An energy chain follows a router's gantry along the bed. Its moving end needs a bracket on the left upright.

Interfaces, from a datum on the upright plate's inner face, level with the seat for the chain's end:
- The upright is a steel plate, part of a weldment. Its lower edge is 29 mm above the datum, and its inner face is free for at least 45 mm above that edge.
- The chain hangs below the seat, its centre line 94 mm outboard. Its end bracket covers 78 mm across and 82 mm along.
- Two M5 screws pass down into the chain end, in a row 52 mm wide, 45 mm behind the end bracket's front end. A cable tie sits 30 mm further forward, and needs reach from above.
- Fixed panels start 33 mm inboard.

Chain and cables weigh about 4 kg; allow 80 N for jerks. Dusty shop, constant reversing. 300 a year.

An angle does the job: one leg up the inside of the upright, one leg out beneath the plate's edge to carry the chain. It is 3 mm DC01, laser-cut, bent once, welded to the upright and painted with it.

The upright leg is 70 mm high, which laps 41 mm onto the plate above its lower edge. Being only 3 mm thick, it leaves 30 mm to the fixed panels inboard. The level leg reaches 134 mm outboard, just past the chain's end bracket, and is 85 mm long to cover its 82 mm.

At the bend, 80 N on a lever of about 97 mm gives 7.8 N·m. Over 85 × 3² / 6 = 128 mm³ that is 61 MPa, acceptable for a load that is mostly half as large.

Two 5.5 mm holes take the chain's screws. A 16 × 40 mm window lets fingers thread the cable tie from above.

The model, in FreeCAD:

```python
"""Y chain hanger."""

import math
import FreeCAD as App
import Part
from FreeCAD import Vector

UP = Vector(0, 0, 1)
CLEAR = {3: 3.4, 4: 4.5, 5: 5.5, 6: 6.6, 8: 9, 10: 11}  # ISO 273, medium
BRACKET_T = 3
BLOCK_H = 30
FRAME_X = 730
PAD_T = 8
SEAT_X = FRAME_X + PAD_T
UPRIGHT_X = SEAT_X + BLOCK_H
BLOCK_SEAT_DEEP = 2
MAST_HALF = 40
CHAIN_H = 36
CHAIN_END_T = 5
CHAIN_END_L = 70
CHAIN_SEAT = CHAIN_H / 2 + CHAIN_END_T
CHAIN_SCREWS = [(-25, -26), (-25, 26)]
CHAIN_TIE = -55
TIE_WINDOW = (16, 40)
Y_CHAIN = Vector(-860, 1470, 447)  # last pin at the moving end


def datum(shape, origin):
    """Lets features be sized from the machine's layout, while the piece keeps this point as its origin."""
    return shape.translated(origin * -1)


def folded(start, corner, end, t, y):
    """Section of a bent sheet whose metal lies left of the line."""
    (x0, z0), (x1, z1), (x2, z2) = start, corner, end
    r = t  # inner radius
    cx, cz = x1 - t - r, z1 + t + r
    s = math.sqrt(0.5)

    def at(x, z):
        return Vector(x, y, z)

    def bend(radius):
        return Part.Arc(at(cx, cz - radius), at(cx + radius * s, cz - radius * s), at(cx + radius, cz)).toShape()

    def line(a, b):
        return Part.LineSegment(a, b).toShape()

    return Part.Face(Part.Wire([
        line(at(x0, z0), at(cx, z1)),
        bend(r + t),
        line(at(x1, cz), at(x2, z2)),
        line(at(x2, z2), at(x2 - t, z2)),
        line(at(x2 - t, z2), at(x1 - t, cz)),
        bend(r),
        line(at(cx, z1 + t), at(x0, z0 + t)),
        line(at(x0, z0 + t), at(x0, z0)),
    ]))


def chain_seat(pin, t):
    """Screw holes and the window for the cable tie, in the sheet that a chain's end is screwed to."""
    seat = pin + UP * CHAIN_SEAT
    cuts = [Part.makeCylinder(CLEAR[5] / 2, t, seat + Vector(across, along, 0), UP) for along, across in CHAIN_SCREWS]
    w, h = TIE_WINDOW
    window = Part.makeBox(h, w, t, seat + Vector(-h / 2, CHAIN_TIE - w / 2, 0))
    corners = [e for e in window.Edges if e.BoundBox.ZLength > t / 2]
    cuts.append(window.makeFillet(3, corners))
    return cuts


Y_HANGER_AT = Vector(BLOCK_SEAT_DEEP - UPRIGHT_X, Y_CHAIN.y, Y_CHAIN.z + CHAIN_SEAT)

x, y, z = Y_HANGER_AT
section = folded((Y_CHAIN.x - MAST_HALF, z), (x + BRACKET_T, z), (x + BRACKET_T, z + 70), BRACKET_T, y + 15)
hanger = section.extrude(Vector(0, -(CHAIN_END_L + 15), 0))
hanger = hanger.cut(chain_seat(Y_CHAIN, BRACKET_T))

result = datum(hanger, Y_HANGER_AT)
Part.show(result)
```
